Three motor leads run along the flat top of each quadcopter arm, where grass, landing knocks and broken propeller blades can reach them. This part covers them.

- Leads: 2.2 mm in diameter, side by side at 2.3 mm pitch, lying on the arm.
- Arm: the stretch to cover runs from 12 to about 94 mm out from the middle of the root screws. Its top narrows from 16.6 to 13.6 mm over that length.
- The leads enter and leave at the two ends.
- Tape: 17 mm PVC tape is wound round the arm and this part at the root end, from 12 to 29 mm out.
- The part sits in the propeller's downwash, so keep it low and light.
- It must not chafe or short the leads.
- It comes off when an arm is changed, and a lost one should cost next to nothing.
- Yearly need: 8,000.

The section is the same all along, so this is a length of extruded PVC channel, sawn to 82 mm. PVC insulates, and a spare costs little more than a saw cut.

Three leads side by side take 2 x 2.3 + 2.2 = 6.8 mm. The channel is 12.6 mm wide at its foot, so it stays within the arm even at the 13.6 mm end, with 0.5 mm to spare on each side. It stands 3.4 mm high with a 0.5 mm roof, which leaves 2.9 mm inside for 2.2 mm leads. They lie loose and aren't pinched.

The sides lean in to a 10.4 mm top, so grass and blade fragments tend to slide over. Both ends stay open for the leads, and the saw's burrs are scraped off there so that they don't chafe them. The long edges of the foot rest flat on the arm. Each is only 0.5 mm wide, so glue there does no more than tack the part down. The tape is what holds it, but only at the root end. The other 82 - 17 = 65 mm is just tacked, so grass or a knock can lift it off the leads at the motor end. A second turn of the same tape must go on there, from 77 to 94 mm out. Glue and tape both peel off again.

CAD program (CadQuery, mm):

```python
"""Wire guard. x runs along the arm toward the motor and starts 12 mm out from the middle of the root screws; z = 0 is the top of the arm."""

import cadquery as cq

GUARD_L = 82
GUARD_W = 12.6
GUARD_TOP_W = 10.4
GUARD_H = 3.4
GUARD_WALL = 0.5


def guard_section():
    foot, top = GUARD_W / 2, GUARD_TOP_W / 2
    half = [(top - 0.7 * GUARD_WALL, GUARD_H - GUARD_WALL), (foot - GUARD_WALL, 0), (foot, 0), (top, GUARD_H)]
    return half + [(-y, z) for y, z in reversed(half)]


guard = cq.Workplane("YZ").polyline(guard_section()).close().extrude(GUARD_L)

result = guard
```
